The removable dirt container of a floor robot. Datum: robot's centre on the floor, x right, y forward, z up, mm.

- Lifts out of a well 130 × 72, corners R13, centred at y −8; stands on ribs at z 24. The well widens on the left to x −77 (y −25 to 9, above z 57) and on the right to x 72 (y −23 to 7, above z 54), and at the front, for the fingers, to y 41 (x ±13, above z 59). From z 52 down a bevel narrows it to 125.4 × 67.4, and it tapers to 124.8 × 66.8 at z 24. Two ribs on its front wall, at x ±40, hold the bin against the rear seal; their faces stand at y 25.2 at the top (z 48, where the bevel ends on them) and 24.9 at z 24.
- Dirt enters from below through a 48 × 11 opening at y 5, sealed by soft foam whose top is at z 23.9.
- Air leaves rearward through a filter 82.6 × 25.6 × 15.3 and a 5 thick foam sheet, centred at z 40.5. A foam seal stands at y −39.9 when free, on a plate at y −43.9.
- Cover 128 × 70, underside z 67.25, with a 2 thick gasket. Its hinge pin (2 mm) lies at x −69.5, z 65; its lugs span 20.5. Its catch window on the right starts at z 56.55, 11 wide, in a tab between x 64.1 and 65.4.
- Holds 180 ml; the level must be visible.
- No dirt may fall out at the inlet when lifted.
- 200,000 a year.

Users should see when it is full, and they will drop it, so it is clear polycarbonate with 2.4 mm walls.

The inlet continues inside as a chimney up to z 50. Dirt below its top stays in when the bin is lifted. A 1 mm bead round the inlet presses the foam by 0.8 mm. A flat face would need more force and could lift the bin off its ribs.

The filter's pocket opens to the rear, 84 × 27 mm and 20.5 mm deep, with seven slots in its front wall that hold back coarse dirt. A little over 200 ml remain, half of it below the chimney's top. With an open top only about 103 of 180 ml would be kept in, and some 77 could fall out at the inlet. So a silicone flap lies on the chimney, 51 × 14 mm and 1.5 thick. It is a piece of its own, asked of its designer with a web along the rear edge as its hinge, 0.3 thick and 1.5 long, and behind that a strip with two tails. These are pulled down through two posts behind the chimney until their barbs, 3.6 across, catch under the 2.6 mm holes, and are cut off level with the bin's underside. The posts are hollow from below and need no slide.

About 60 Pa of the blower's 1400 hold the flap at 45°, where its gap is as large as the chimney's mouth. When the blower stops it falls shut, and all 180 ml are kept in. The web brings it back even from beyond upright, so it needs no stop; upright it reaches z 66 at most, clear of the cover. Fluff caught under its edge is the risk that remains, to be tried on a sample.

A groove in the front, 7 mm deep, with a ledge inside it gives the fingers a hold. The lower edges are chamfered by 1.4 mm, so the bin slides past the rear seal.

The two hinge ears stand outside the cover's lugs, and the right wall carries the catch. Slides form the pocket and the pin's holes.

The part in FreeCAD (millimetres):

```python
"""Dustbin."""

import math

import FreeCAD as App
import Part
from FreeCAD import Vector

DRAFT = 0.6
BIN_Y = -8
COVER = (128, 70, 12)
BIN_INSET, BIN_WALL = 1.7, 2.4
BIN_Z = 24
BIN_RIM = 66
GRIP_W, GRIP_DEEP = 36, 7  # finger groove in the bin's front
BIN_HINGE = (-69.5, 65)
INLET_Y, INLET, CHIMNEY_Z = 5, (48, 11), 50
FLAP_AT, FLAP_HOLE, FLAP_SHOULDER = (16, -5.6), 2.6, 2.5  # right one of the two posts that hold the chimney's flap by its tails
FILTER_W = 84
FILTER_Z = (27, 54)
FILTER_DEEP = 20.5
BIN_REAR = BIN_Y - (COVER[1] / 2 - BIN_INSET)
BEAD_W, BEAD_H = 1, 0.9  # round the bin's inlet: it alone presses the foam seal


def oblong(x0, x1, y0, y1, r=0):
    return [(x0, y0, r), (x1, y0, r), (x1, y1, r), (x0, y1, r)]


def centred(w, h, r=0, x=0, y=0):
    return oblong(x - w / 2, x + w / 2, y - h / 2, y + h / 2, r)


def figure(corners, inset=0):
    """A closed wire through (x, y) or (x, y, corner radius), its sides moved in by inset."""
    points = [Vector(c[0], c[1], 0) for c in corners]
    radii = [c[2] if len(c) > 2 else 0 for c in corners]
    if sum(a.x * b.y - a.y * b.x for a, b in zip(points, points[1:] + points[:1])) < 0:
        points.reverse()
        radii.reverse()
    bends = []
    for i, (point, radius) in enumerate(zip(points, radii)):
        u = (point - points[i - 1]).normalize()
        v = (points[(i + 1) % len(points)] - point).normalize()
        nu, nv = Vector(-u.y, u.x, 0), Vector(-v.y, v.x, 0)
        corner = point + (nu + nv) * (inset / (1 + nu.dot(nv)))
        if not radius:
            bends.append([corner])
            continue
        turn = math.atan2(u.x * v.y - u.y * v.x, u.dot(v))
        side = 1 if turn > 0 else -1
        radius -= side * inset
        reach = radius * math.tan(abs(turn) / 2)
        first, last = corner - u * reach, corner + v * reach
        centre = first + nu * (side * radius)
        middle = centre + (corner - centre).normalize() * radius
        bends.append([first, middle, last])
    edges = []
    for i, bend in enumerate(bends):
        edges.append(Part.LineSegment(bends[i - 1][-1], bend[0]).toShape())
        if len(bend) > 1:
            edges.append(Part.Arc(*bend).toShape())
    return Part.Wire(edges)


def both(half):
    """The right half's places or corners, then their mirror images in reverse."""
    return [*half, *[(-p[0], *p[1:]) for p in reversed(half)]]


def drawn(outline, start, end, draft=DRAFT, along="z"):
    """Extrudes an outline, true at start, to end, its walls leaning in by the draft.
    Along y it is drawn in (x, z)."""
    way = {"y": -1, "z": 1}[along]
    z0, z1 = way * start, way * end
    if draft:
        inset = abs(end - start) * math.tan(math.radians(draft))
        foot = figure(outline).translated(Vector(0, 0, z0))
        top = figure(outline, inset).translated(Vector(0, 0, z1))
        solid = Part.makeLoft([foot, top], True, True)
    else:
        foot = figure(outline).translated(Vector(0, 0, min(z0, z1)))
        solid = Part.Face(foot).extrude(Vector(0, 0, abs(z1 - z0)))
    if along == "y":
        solid = solid.rotated(Vector(0, 0, 0), Vector(1, 0, 0), 90)
    return solid


def straight(outline, start, end, along="z"):
    """The same without draft: slots, ledge, ears and catch."""
    return drawn(outline, start, end, 0, along)


def bore(d, place, start, end):
    """A round hole's room, d wide at start and narrowing upwards by the draft."""
    h = end - start
    return Part.makeCone(d / 2, d / 2 - h * math.tan(math.radians(DRAFT)), h, Vector(place[0], place[1], start))


def pair(solid):
    """The solid and its mirror image on the left."""
    return [solid, solid.mirror(Vector(0, 0, 0), Vector(1, 0, 0))]


def bin_outline(inset):
    w, l, r = COVER[0] / 2 - inset, COVER[1] / 2 - inset, COVER[2] - inset
    front, grip = BIN_Y + l, GRIP_W / 2 + inset
    return both([(w, BIN_Y - l, r), (w, front, r), (grip + 2, front, 2), (grip, front - GRIP_DEEP, 2.5)])


def filter_pocket():
    """The filters' room in the bin's rear wall, and the grille's slots ahead of it."""
    z0, z1 = FILTER_Z
    pocket = drawn(oblong(-FILTER_W / 2, FILTER_W / 2, z0, z1, 2), BIN_REAR - 1, BIN_REAR + FILTER_DEEP, along="y")
    slots = [
        straight(centred(9, z1 - z0 - 4, 1, 11.4 * k, (z0 + z1) / 2), BIN_REAR + FILTER_DEEP - 1, BIN_REAR + FILTER_DEEP + 2.6, along="y")
        for k in range(-3, 4)
    ]
    return pocket.multiFuse(slots).removeSplitter()


KNUCKLE_R = 3.3
EAR_Y = 13
EAR_W = 5
BIN_CATCH_Z = 56.7
BIN_EYE = 2

floor, side = BIN_Z + BIN_WALL, COVER[0] / 2 - BIN_INSET
hx, hz = BIN_HINGE

bin_ = drawn(bin_outline(BIN_INSET), BIN_RIM, BIN_Z)
bin_ = bin_.makeChamfer(1.4, [e for e in bin_.Edges if abs(e.CenterOfMass.z - BIN_Z) < 1e-3])  # lead-in past the well's rim and the filter's seal

room = drawn(bin_outline(BIN_INSET + BIN_WALL), BIN_RIM, floor)
room = room.cut(drawn(oblong(-FILTER_W / 2 - 2.1, FILTER_W / 2 + 2.1, BIN_REAR - 5, BIN_REAR + FILTER_DEEP + 2.1, 2), BIN_Z, FILTER_Z[1] + 1.8))
room = room.cut(drawn(centred(INLET[0] + 3.8, INLET[1] + 3.8, 4.9, y=INLET_Y), BIN_Z, CHIMNEY_Z))
x, y = FLAP_AT
for post in pair(drawn(oblong(x - 3.8, x + 3.8, y - 3.8, y + 4.6), BIN_Z, CHIMNEY_Z)):  # the flap's posts, one with the chimney's rear wall
    room = room.cut(post)
bin_ = bin_.cut(room.removeSplitter())

bin_ = bin_.cut(drawn(centred(*INLET, 3, y=INLET_Y), BIN_Z, CHIMNEY_Z))
for hole in pair(bore(4.4, FLAP_AT, BIN_Z, CHIMNEY_Z - FLAP_SHOULDER)):  # room for the tails' barbs, outside the bead
    bin_ = bin_.cut(hole)
for hole in pair(bore(FLAP_HOLE, FLAP_AT, CHIMNEY_Z - FLAP_SHOULDER - 0.5, CHIMNEY_Z + 1)):
    bin_ = bin_.cut(hole)

bead = drawn(centred(INLET[0] + 3 + 2 * BEAD_W, INLET[1] + 3 + 2 * BEAD_W, 4.5 + BEAD_W, y=INLET_Y), BIN_Z, BIN_Z - BEAD_H, draft=15)
bead = bead.cut(straight(centred(INLET[0] + 3, INLET[1] + 3, 4.5, y=INLET_Y), BIN_Z - BEAD_H, BIN_Z))
bin_ = bin_.fuse(bead).removeSplitter()
bin_ = bin_.cut(filter_pocket())

front = BIN_Y + COVER[1] / 2
bin_ = bin_.fuse(straight(oblong(-13, 13, front - GRIP_DEEP - BIN_INSET - 1, front - 1.5, 1), BIN_RIM - 5, BIN_RIM - 3))  # finger ledge
for y in (-EAR_Y, EAR_Y):  # hinge ears
    ear = [
        (-side + 1, hz - 2.6),
        (-side + 1, hz - 7.4),
        (hx - KNUCKLE_R, hz - 4.4, KNUCKLE_R),
        (hx - KNUCKLE_R, hz + KNUCKLE_R, 3),
        (hx + KNUCKLE_R, hz + KNUCKLE_R, 3),
        (hx + KNUCKLE_R, hz - 2.6),
    ]
    bin_ = bin_.fuse(straight(ear, BIN_Y + y - EAR_W / 2, BIN_Y + y + EAR_W / 2, along="y"))
bin_ = bin_.cut(Part.makeCylinder(BIN_EYE / 2, 32, Vector(hx, BIN_Y - 16, hz), Vector(0, 1, 0)))
catch = [
    (side - 1, BIN_CATCH_Z),
    (side + 2.7, BIN_CATCH_Z),
    (side + 2.7, BIN_CATCH_Z + 0.5),
    (side + 0.6, BIN_CATCH_Z + 3),
    (side - 1, BIN_CATCH_Z + 3),
]
bin_ = bin_.fuse(straight(catch, BIN_Y - 5, BIN_Y + 5, along="y"))

result = bin_.removeSplitter()
Part.show(result)
```
